Here is the lower-leg shell of a heated, life-size walking figure; one design serves left and right.

Datum: the knee's centre, z downwards. A knee spigot, 56 mm in diameter, enters from above and ends at z = 80. The head of its key screw, 10 mm across, points backwards at z = 57. The shell begins at z = 39.5. At z = 416 a foot shell is bonded on; its oval ring, 72 x 48 mm, stands 6 mm up into yours, centred 6 mm forward.

The outside follows a man's leg: 107 mm deep and 104 wide at z = 110, 89 x 76 at z = 370, 117 x 74 at the seam. Heating wire is wound over it, at 45 °C at most; its leads come out in front at z = 200, and the foot's leads pass down inside. A rod pushes the heel, at z = 472, with up to 40 N. Keep it light. 24 a year.

A free-form hollow body with an exact socket at one end, 24 times a year, is a case for sintered PA12. It needs no mould, and the inside can be shaped as freely as the outside.

Strength hardly matters. The heel's 40 N makes about 15.5 N m just below the socket, where a 4 mm wall sees 0.5 MPa. The 4 mm is there to keep the shell firm under the winding and in handling.

The top is left solid round the spigot. The bore is 56.4 mm, with a lead-in at the mouth and a shoulder at 80.2 mm, just below the spigot's end. A 10.4 mm hole at the back takes the key screw's head, which locks the spigot against turning and pulling out. Below the shoulder a 50 mm opening lets the leads through.

At the ankle a 6 mm bulkhead with an oval opening, 0.1 mm larger all round than the foot's ring, centres the bond. One 4 mm hole in front brings the leads up to the wire.

CAD program (CadQuery, mm):

```python
"""Shin. The origin is the knee's centre, but z points up here, so the brief's z = 416 is -416; the front faces -x."""

import math
import cadquery as cq

WALL = 4
ANKLE = 416
SOLE = 491
FACE_WALL = 12
LEG_ROWS = [(-SOLE, -150, 60, -30, 30, 3, -90), (-486, -182, 67, -39, 39, 3, -100), (-476, -200, 71, -43, 43, 3, -105), (-466, -196, 70, -43, 43, 3, -100),
            (-454, -172, 66, -42, 42, 2.8, -80), (-440, -132, 60, -40, 40, 2.6, -50), (-428, -96, 54, -38, 38, 2.4, -22), (-ANKLE, -68, 49, -37, 37, 2.2, -6),
            (-398, -50, 45, -37, 37, 2, 0), (-370, -44, 45, -38, 38, 2, 0), (-290, -46, 52, -44, 44, 2, 2), (-180, -50, 56, -50, 50, 2, 3), (-110, -51, 56, -52, 52, 2, 2),
            (-64, -51, 52, -51, 51, 2, 0), (-48, -44, 45, -44, 44, 2, 0), (-39.5, -33, 33, -33, 33, 2, 0)]
LEG_STEP = 9
LEAD_HOLE = 4
LEAD_Z = -200  # where the leads pass the shell
PRINT_PLAY = 0.4  # on diameter, between a printed socket and its spigot
KNEE_SPIGOT, KNEE_LENGTH, KNEE_KEY_Z = 56, 80, 57
KEY_HEAD = 10
FLANGE_T = 6
ANKLE_OPENING, ANKLE_X = (36, 24), -6


def solve(error, low, high):
    """Where between low and high the error passes through zero."""
    rising = error(high) > error(low)
    for _ in range(50):
        middle = (low + high) / 2
        low, high = (low, middle) if (error(middle) > 0) == rising else (middle, high)
    return middle


def spaced(rows, step, low=None, high=None):
    """Rows at even steps between two heights, on curves that pass through the given rows and never overshoot them."""
    steps = [math.hypot(b[0] - a[0], max(abs(v - u) for u, v in zip(a[1:5], b[1:5]))) for a, b in zip(rows, rows[1:])]
    rates = [[(v - u) / h for u, v in zip(a, b)] for a, b, h in zip(rows, rows[1:], steps)]
    slopes = [rates[0], *([2 * p * q / (p + q) if p * q > 0 else 0 for p, q in zip(a, b)] for a, b in zip(rates, rates[1:])), rates[-1]]
    run = [0]
    for h in steps:
        run.append(run[-1] + h)

    def row_at(s):
        k = min(sum(r <= s for r in run), len(steps)) - 1
        t, h = (s - run[k]) / steps[k], steps[k]
        return tuple((1 + 2 * t) * (1 - t) ** 2 * a + t * (1 - t) ** 2 * h * p + t * t * (3 - 2 * t) * b + t * t * (t - 1) * h * q
                     for a, b, p, q in zip(rows[k], rows[k + 1], slopes[k], slopes[k + 1]))

    start, end = (default if z is None else solve(lambda s: row_at(s)[0] - z, 0, run[-1]) for z, default in ((low, 0), (high, run[-1])))
    count = max(round((end - start) / step), 4)
    return [row_at(start + (end - start) * k / count) for k in range(count + 1)]


def inset(rows, wall, low, high):
    """The rows of the room that a wall leaves inside a body, between two heights."""
    fine, room = spaced(rows, 1), []
    for z, *_, fullness, widest in spaced(rows, 4, low, high):
        near = [(row, math.sqrt(wall ** 2 - (row[0] - z) ** 2)) for row in fine if abs(row[0] - z) < wall]
        room.append((z, max(r[1] + g for r, g in near), min(r[2] - g for r, g in near), max(r[3] + g for r, g in near), min(r[4] - g for r, g in near), fullness, widest))
    return room


def section(row, turns):
    """Points round a body at the row's height."""
    z, front, back, left, right, fullness, widest = row
    points = []
    for turn in turns:
        c, s = math.cos(turn), math.sin(turn)
        r = (abs(c) ** fullness + abs(s) ** fullness) ** (-1 / fullness)
        points.append(cq.Vector(widest + r * c * (back - widest if c > 0 else widest - front), (left + right) / 2 + r * s * (right - left) / 2, z))
    return points


def body(rows, step=12):
    """A smooth solid through the rows."""
    count = 20
    turns = [2 * math.pi * k / count for k in range(2, count + 2)]
    parameters = [*turns, turns[0] + 2 * math.pi]
    wires = [cq.Wire.assembleEdges([cq.Edge.makeSpline(section(row, turns), periodic=True, parameters=parameters)]) for row in spaced(rows, step)]
    return cq.Workplane(obj=cq.Solid.makeLoft(wires))


def room(rows, low, high, wall=WALL, step=12):
    return body(inset(rows, wall, low, high), step=step)


KNEE_MOUTH = -LEG_ROWS[-1][0]

below_ankle = cq.Workplane("XY", origin=(0, 0, -ANKLE - 600)).box(900, 900, 600, centered=(True, True, False))

ankle_opening = (
    cq.Workplane("XY", origin=(ANKLE_X, 0, -ANKLE - 1))
    .ellipse(ANKLE_OPENING[0] + 0.1, ANKLE_OPENING[1] + 0.1)
    .extrude(FLANGE_T + 2)
)

# The bore for the knee's spigot, with a lead-in and a shoulder
bore_r = (KNEE_SPIGOT + PRINT_PLAY) / 2
shoulder_r = (KNEE_SPIGOT - 6) / 2
bore_end = -KNEE_LENGTH - PRINT_PLAY / 2
socket = (
    cq.Workplane("XZ")
    .polyline([
        (0, 1 - KNEE_MOUTH),
        (KNEE_SPIGOT / 2 + 1.5, 1 - KNEE_MOUTH),
        (bore_r, -KNEE_MOUTH - 0.5 + PRINT_PLAY / 2),
        (bore_r, bore_end),
        (shoulder_r, bore_end),
        (shoulder_r, -KNEE_LENGTH - 2 * WALL),
        (0, -KNEE_LENGTH - 2 * WALL),
    ])
    .close()
    .revolve(360, (0, 0, 0), (0, 1, 0))
)

key_hole = cq.Workplane("YZ", origin=(0, 0, -KNEE_KEY_Z)).circle((KEY_HEAD + PRINT_PLAY) / 2).extrude(90)

lead_x = spaced(LEG_ROWS, 1, LEAD_Z, LEAD_Z + 1)[0][1]
lead_hole = cq.Workplane("YZ", origin=(lead_x - 3, 0, LEAD_Z)).circle(LEAD_HOLE / 2).extrude(3 + FACE_WALL + WALL)

shin = (
    body(LEG_ROWS, step=LEG_STEP)
    .cut(below_ankle)
    .cut(room(LEG_ROWS, FLANGE_T - ANKLE, -KNEE_LENGTH - WALL))
    .cut(ankle_opening)
    .cut(key_hole)
    .cut(socket)
    .cut(lead_hole)
)

result = shin
```
